Four flat piezoelectric blowers form one thruster module on a blimp. I need the piece that places them and ties their two rows together behind a narrow circuit board.

Datum: the module's centre, with the blowers' intake faces on z = 0 and their bodies below.
- Blowers: 20 × 20 × 1.85 mm, centres at x = ±10.25, y = ±12.5. Each has 1.5 mm corner holes on a 17 mm square and an 11 mm intake window in the middle, which must stay open.
- Board: 0.8 mm thick, on the intake faces, reaching to y = ±5.8. It has 1.5 mm holes at x = ±1.75, y = ±4, in line with the blowers' holes.
- The outer corners at x = ±18.75, y = ±4 are held by others.

Each blower weighs 1.31 g and pushes 0.4 mN. Every gram costs payload. Blowers are fitted once and never changed singly. Indoor use; 60 a year.

Loads are tiny, so mass and location decide. Eight pegs, two for each blower, fix both position and angle. They are 1.3 mm across in 1.5 mm holes.

PA12 is laser sintered with the pegs upright, and their ends are then melted into heads 2.3 mm across and 0.7 mm high. Since the blowers stay on for good, staking costs nothing in service and saves the mass of eight steel screws.

One rib, 1 mm wide, runs over the 0.5 mm gap between neighbouring blowers and clears the windows. It is 1.6 mm high over the board, steps down 0.3 mm beyond the board's edge to reach the intake faces, and tapers to 0.8 mm at its ends. Pads 2.6 mm wide and 0.8 mm thick join each pair of pegs to the rib. They stay 5.2 mm away from the windows.

The model, in CadQuery:

```python
"""Cross bar, drawn as staked. To sinter it, set staked = False: the heads would not pass the 1.5 mm holes, and the pegs then stand straight and reach 2.19 mm past the blowers, enough to form them."""

import cadquery as cq

BLOWER_T = 1.85
BLOWER_HOLES = 17
BOARD_T = 0.8
BLOWER_X, BLOWER_Y = 10.25, 12.5
SCREW_Y = BLOWER_Y - BLOWER_HOLES / 2
RIVET_X, RIVET_Y = BLOWER_X - BLOWER_HOLES / 2, BLOWER_Y + BLOWER_HOLES / 2
SPINE_W = 11.6
PEG_D = 1.3
RIVET_HEAD_D, RIVET_HEAD_H = 2.3, 0.7  # a peg's end, staked with a hot tip
CROSS_W, CROSS_H, CROSS_PAD_W, CROSS_PAD_T = 1, 1.6, 2.6, 0.8  # the cross bar's rib, and the pads that carry its pegs
LEAD_IN = 0.3


def peg(length=BOARD_T):
    return cq.Workplane("XY").circle(PEG_D / 2).extrude(-length).faces("<Z").edges().chamfer(LEAD_IN)


staked = True

step, end = SPINE_W / 2 + LEAD_IN, RIVET_Y + CROSS_PAD_W / 2
stud = RIVET_HEAD_H * (RIVET_HEAD_D / PEG_D) ** 2  # of the head's volume
bar = (
    cq.Workplane("YZ")
    .polyline([(0, BOARD_T), (step, BOARD_T), (step, 0), (end, 0), (end, CROSS_PAD_T), (step, BOARD_T + CROSS_H), (0, BOARD_T + CROSS_H)])
    .close()
    .extrude(CROSS_W / 2, both=True)
    .mirror("XZ", union=True)
)
for y, z in ((SCREW_Y, BOARD_T), (RIVET_Y, 0)):
    pads = (
        cq.Workplane("XY", origin=(0, 0, z))
        .pushPoints([(0, -y), (0, y)])
        .slot2D(2 * RIVET_X + CROSS_PAD_W, CROSS_PAD_W)
        .extrude(CROSS_PAD_T)
    )
    bar = bar.union(pads)
    pin = peg(z + BLOWER_T + (RIVET_HEAD_H if staked else stud))
    for px in (-RIVET_X, RIVET_X):
        for py in (-y, y):
            bar = bar.union(pin.translate((px, py, z)))
    if staked:
        heads = (
            cq.Workplane("XY", origin=(0, 0, -BLOWER_T))
            .rarray(2 * RIVET_X, 2 * y, 2, 2)
            .circle(RIVET_HEAD_D / 2)
            .extrude(-RIVET_HEAD_H)
        )
        bar = bar.union(heads)

result = bar
```
